Below each knee, a padded fabric band ties the wearer's leg to the exoskeleton's shank. Two screws hold the band to the machine, and their heads stand inside it, against the leg. Design the cushion that covers this place; four a year.

Datum: the band's axis and its mid-height. The band is 146 mm across inside and 80 mm high. The screws are M4 button heads on washers 12 mm across, one 16 mm above and one 16 mm below mid-height, on the same upright line. Head and washer together stand 3.2 mm proud. They must stay within reach of a key.

The leg pushes with a few tens of newtons at each step, through trousers, for hours. The cushion gets wet with sweat and rain.

The heads must not touch the leg, so the foam has to be thicker than they are proud. At 5 mm it leaves 1.8 mm over the 3.2 mm heads, as long as nothing presses on it. Two 14 mm holes let heads and washers lie sunk in it, and a key still reaches them.

Under the leg the foam gives, and at 36% of its thickness the heads come level with it. If half of the pad's 42 cm² takes 50 N, that is 24 kPa. Soft upholstery foam goes flat under this, and soaks up sweat and rain as well. The sheet must therefore be closed-cell EVA or polyethylene foam that takes at least 40 kPa to squeeze by 25%. It then loses less than 1.3 mm, and 0.5 mm stays over the heads.

That is not enough, for a calf is soft. At 24 kPa nearly 4 N press flesh and trousers into each 14 mm hole, and they sink in by millimetres. With the pad as drawn, the leg therefore still touches the heads. A second sheet of the same foam, 3 mm thick, must be glued over the pad, with only a 5 mm slit above each head to let the key through.

The pad covers 50° of the band, about 64 mm along its wall, and is 70 mm high. That leaves 5 mm of band free above and below, so no foam edge stands out to be rubbed off.

Foam follows the band's 73 mm radius by itself. The pad is therefore cut flat from sheet, holes included, and glued in. No mould is needed for four pieces a year, and a worn pad is simply replaced.

CAD program (CadQuery, mm):

```python
"""Band pad."""

import math
import cadquery as cq

BAND_AT = -112
BAND_D = 152
BAND_T = 3
BAND_SCREWS = (-96, -128)
BAND_PAD_T = 5
BAND_PAD_H = 70
BAND_PAD_ANGLE = 50


def make_band_pad():
    """Foam round the heads of the band's screws, which lie sunk in it."""
    outside = BAND_D / 2 - BAND_T
    inside = outside - BAND_PAD_T
    s = math.sin(math.radians(BAND_PAD_ANGLE / 2))
    c = math.cos(math.radians(BAND_PAD_ANGLE / 2))
    pad = (
        cq.Workplane("XY")
        .moveTo(-outside * s, -outside * c)
        .threePointArc((0, -outside), (outside * s, -outside * c))
        .lineTo(inside * s, -inside * c)
        .threePointArc((0, -inside), (-inside * s, -inside * c))
        .close()
        .extrude(BAND_PAD_H / 2, both=True)
    )
    holes = (
        cq.Workplane("XZ", origin=(0, -outside - 1, 0))
        .pushPoints([(0, z - BAND_AT) for z in BAND_SCREWS])
        .circle(14 / 2)
        .extrude(-(BAND_PAD_T + 2))
    )
    return pad.cut(holes)


result = make_band_pad()
```
